The body gathers waste lines above a canister and drains them into it by gravity. Its lower shoulder is z = 0; port depths are from each mouth.

- Below: flat seat 31 to 37 mm across; 30.5 mm bore to z −8, then M30 x 3.5 to z −22.5. Tightened to 3 N m; must stay sealed if turned back slightly.
- Clear a fixed rim, 42 to 44 mm across, with its top at z 1.
- Top: flat-headed M30 x 3.5 plug, 16 mm long, or a second body.
- Side: GL14 filter stem, 10 mm long, sealing on its end.
- Four 1/4-28 fittings with 30° noses, 5.4 mm across at 10.5 deep; tubes to 3.2 mm.
- Three NPT 1/8 barbs with 1 in 16 noses, 7.45 mm across at 13.2 deep, to fit 0.2 mm tight.
- Methanol, acetonitrile, dilute acids.
- 5,000 a year; no thread mill or taper tap.

Every joint here seals without a gasket in strong solvents, which calls for soft, inert PTFE. It doesn't melt-mould, so the body is turned from rod in two chuckings and its ports are cut on a tilted fixture.

The eight side ports stand square to a cone. Each falls 35° into a 20 mm bore, so one straight hole drains it. Filter and hose threads are single-pointed on the lathe.

Each port ends in its own seat:

- Filter: flat floor at 9.5 mm, above it an undercut that lets the stem's thread run through.
- Fittings: a 30° cone from 5.5 down to 3.3 mm.
- Barbs: a plain taper from 10 to 15 mm deep, 0.2 mm smaller than the nose.

The top port is 16.5 mm deep, so the plug's head seats first. A funnel at its floor takes the end of a second body's spigot.

The spigot is 22 mm long. A 30.6 mm band above its thread is 0.1 mm tight in the bore and keeps the joint shut when the shoulder lifts. The underside rises at 22° to clear the rim.

CAD program (OpenSCAD, mm):

```openscad
// Body.

$fn = 96;

M30_D = 30;  // M30 centre port and spigot
M30_PITCH = 3.5;
GL14_D = 14.2;
UNF_D = 6.35;
NPT_D = 10.24;
NPT_TAPER = 1 / 16;
M30_CORE = M30_D - M30_PITCH;
M30_ROOT = 25.5;
M30_LEAD_IN = (M30_D - M30_ROOT) / 2;
EDGE = 0.5;  // broken edges of turned pieces
BAND_BORE = 30.5;
BODY_H = 34;
COLLAR_D = 42;
COLLAR_FOOT_D = 44.5;
COLLAR_Z = 23.5;
SKIRT_D = 65;
SKIRT_ROUND = 3;
CONE_ANGLE = 35;
UNDER_ANGLE = 22;
SPIGOT_L = 22;
BORE_D = 20;
// a plug seal above the spigot's thread: tight in BAND_BORE for the whole last turn
BAND_D = BAND_BORE + 0.1;
BAND_L = 4;
BAND_LEAD_IN = 1.3;
// centre port: the plug clears its floor, and a second body's spigot seals on the funnel
SOCKET_L = 16.5;
FUNNEL_H = 1.5;
// its thread runs out into an undercut; a plain mouth clears the spigot's run-out
SOCKET_RELIEF_D = 30.2;
SOCKET_RELIEF_W = 4;
SOCKET_MOUTH_L = 3.5;
SOCKET_THREAD_L = SOCKET_L - SOCKET_RELIEF_W;
PORT_SLANT = 9.5;  // from the collar down the cone to the ports, which stand square to it
VENT_AT = -144;
FITTINGS_AT = [-108, -72, -36, 0];
BARBS_AT = [38, 82, 126];
PORT_THROUGH = 26;  // every port opens into the bore
VENT_L = 9.5;
VENT_BORE = 7;
// the thread runs out into an undercut, so that the stem reaches the floor
VENT_RELIEF_D = 14.3;
VENT_RELIEF_W = 2.65;
VENT_THREAD_L = VENT_L - VENT_RELIEF_W;
UNF_THREAD_L = 8.5;
UNF_CORE = 5.5;
UNF_L = 9.9;
UNF_BORE = 3.3;
// lead-ins of 0.7 and 1.2, down to the cores
UNF_COUNTERSINK = 6.9;
NPT_COUNTERSINK = 11.4;
CONE_SEAT_ANGLE = 30;
NPT_GAUGE_Z = -1.2;  // the gauge plane lies where the lead-in meets the core
NPT_THREAD_L = 8;
NPT_L = 9.5;
NPT_BORE = 5;
NPT_CORE = 9;  // the standard's core is 8.7
// a plain seat below the thread, on the same taper: its size at the gauge plane, and its depth
HOSE_SEAT_D = 8;
HOSE_SEAT_L = 15;

function polar(centre, radius, angle) = centre + radius * [cos(angle), sin(angle)];

// Height in a capillary port at which its cone seat is d across.
function cone_seat_z(d) = -UNF_L - (UNF_CORE - d) / 2 / tan(CONE_SEAT_ANGLE / 2);

// The diameter at height z in a hose port of what is d at its gauge plane.
function tapered(d, z) = d + (z - NPT_GAUGE_Z) * NPT_TAPER;

COLLAR_FOOT = [COLLAR_FOOT_D / 2, COLLAR_Z];
CONE_END_R = SKIRT_D / 2 - SKIRT_ROUND * (1 - cos(CONE_ANGLE));
CONE_END = [CONE_END_R, COLLAR_Z - (CONE_END_R - COLLAR_FOOT_D / 2) / tan(CONE_ANGLE)];
SKIRT_CENTRE = polar(CONE_END, -SKIRT_ROUND, CONE_ANGLE);
UNDER_END = polar(SKIRT_CENTRE, SKIRT_ROUND, UNDER_ANGLE - 90);
SHOULDER_R = UNDER_END[0] - UNDER_END[1] / tan(UNDER_ANGLE);
PORT_MOUTH = polar(COLLAR_FOOT, PORT_SLANT, CONE_ANGLE - 90);
// from the end of its lead-in to its floor
HOSE_SEAT = [for (z = [-NPT_L - EDGE, -HOSE_SEAT_L]) [tapered(HOSE_SEAT_D, z), z]];

SKIRT_STEPS = 24;
SKIRT_ARC = [for (i = [0 : SKIRT_STEPS])
    polar(SKIRT_CENTRE, SKIRT_ROUND,
          UNDER_ANGLE - 90 + i * (CONE_ANGLE + 90 - UNDER_ANGLE) / SKIRT_STEPS)];

// A port's mouth on the body: z out of the port, x down the cone.
module port(azimuth) {
    rotate([0, 0, azimuth])
        translate([PORT_MOUTH[0], 0, PORT_MOUTH[1]])
            rotate([0, 90 - CONE_ANGLE, 0])
                children();
}

// A port from the (diameter, height) corners of its wall; the last diameter goes on as its passage.
module port_hole(wall) {
    corners = concat([[wall[0][0], 1]], wall, [[wall[len(wall) - 1][0], -PORT_THROUGH]]);
    rotate_extrude()
        polygon(concat([[0, 1]], [for (c = corners) [c[0] / 2, c[1]]], [[0, -PORT_THROUGH]]));
}

module vent() {
    port_hole([
        [GL14_D, -VENT_THREAD_L],
        [VENT_RELIEF_D, -VENT_THREAD_L],
        [VENT_RELIEF_D, -VENT_L],
        [VENT_BORE, -VENT_L]
    ]);
}

module capillary() {
    port_hole([
        [UNF_COUNTERSINK, 0],
        [UNF_D, (UNF_D - UNF_COUNTERSINK) / 2],
        [UNF_D, -UNF_THREAD_L],
        [UNF_CORE, -UNF_THREAD_L],
        [UNF_CORE, -UNF_L],
        [UNF_BORE, cone_seat_z(UNF_BORE)]
    ]);
}

module hose() {
    port_hole(concat(
        [[NPT_COUNTERSINK, 0]],
        [for (z = [(NPT_D - NPT_COUNTERSINK) / 2, -NPT_THREAD_L]) [tapered(NPT_D, z), z]],
        [for (z = [-NPT_THREAD_L, -NPT_L]) [tapered(NPT_CORE, z), z]],
        HOSE_SEAT,
        [[NPT_BORE, -HOSE_SEAT_L]]
    ));
}

module turned_body() {
    rotate_extrude()
        polygon(concat([
            COLLAR_FOOT,
            [COLLAR_D / 2, BODY_H],
            // centre port
            [M30_D / 2 + EDGE, BODY_H],
            [SOCKET_RELIEF_D / 2, BODY_H - EDGE],
            [SOCKET_RELIEF_D / 2, BODY_H - SOCKET_MOUTH_L],
            [M30_D / 2, BODY_H - SOCKET_MOUTH_L],
            [M30_D / 2, BODY_H - SOCKET_THREAD_L],
            [SOCKET_RELIEF_D / 2, BODY_H - SOCKET_THREAD_L],
            [SOCKET_RELIEF_D / 2, BODY_H - SOCKET_L],
            [M30_CORE / 2, BODY_H - SOCKET_L],
            [BORE_D / 2, BODY_H - SOCKET_L - FUNNEL_H],
            // spigot
            [BORE_D / 2, -SPIGOT_L],
            [M30_ROOT / 2, -SPIGOT_L],
            [M30_D / 2, M30_LEAD_IN - SPIGOT_L],
            [M30_D / 2, -BAND_L - BAND_LEAD_IN],
            // sealing band and shoulder
            [BAND_D / 2, -BAND_L],
            [BAND_D / 2, 0],
            [SHOULDER_R, 0]
        ], SKIRT_ARC));
}

difference() {
    turned_body();
    port(VENT_AT) vent();
    for (azimuth = FITTINGS_AT) port(azimuth) capillary();
    for (azimuth = BARBS_AT) port(azimuth) hose();
}
```
